Four legs carry a 25 kg drone, each leaning 20 degrees from upright between a skid and the body, and a level landing at 3 g puts 184 N on the foot of each. Taking the leg's lower end as zero, a clamp of 26 mm bore grips the first 24.5 mm, a cross-brace fitting bored 26.2 mm is pinned by an M3 bolt at 234.5 mm, and the body's socket, bored 26.1 mm, takes it from 381.6 to 410 mm with an M3 bolt at 391.6 mm. Both bolts lie in the plane in which the leg leans; the skid's axis is 14.5 mm below the lower end. Mud and wet grass are normal, and forty are needed yearly.

Because the leg leans, the landing load bends it, most of all near the body. The upper bolt is 406 mm up the leg from the skid's axis, so the load acts 406 x sin 20° = 139 mm to its side: 184 N x 139 mm = 25.6 N m.

The fittings ask for 26 mm outside. With a 23 mm bore, and the bolt's holes taken off the most strained fibres, 551 mm³ of modulus remain and the stress is 46 MPa. That is low enough to leave room for the peak at the hole's edge.

A straight laminate tube is light, doesn't rust and needs only a saw and a drilling jig. It is cut to 410 mm, so that it meets the floor of the socket. Two 3.4 mm cross holes, at 234.5 and 391.6 mm, go through both walls in one direction, so the tube is drilled in one clamping.

The part in CadQuery (millimetres):

```python
"""Leg."""

import math
import cadquery as cq

M3_CLEAR = 3.4
DECK = 460
BODY_H = 38
BELLY = DECK - BODY_H
GEAR_D, GEAR_BORE = 26, 23
SKID_Z = 16
SPLAY = 20
TEE_SEAT = 14.5
LEG_L, BRACE_Z = 410, 250
LEG_RISE = math.cos(math.radians(SPLAY))
LEG_TOP, BRACE_AT = (BELLY - SKID_Z) / LEG_RISE, (BRACE_Z - SKID_Z) / LEG_RISE  # along the leg
FOOT_BOLT = 26

heights = [BRACE_AT - TEE_SEAT, LEG_TOP - FOOT_BOLT - TEE_SEAT]

pins = (
    cq.Workplane("YZ")
    .pushPoints([(0, z) for z in heights])
    .circle(M3_CLEAR / 2)
    .extrude(GEAR_D, both=True)
)

tube = (
    cq.Workplane("XY")
    .circle(GEAR_D / 2)
    .circle(GEAR_BORE / 2)
    .extrude(LEG_L)
    .cut(pins)
)

result = tube
```
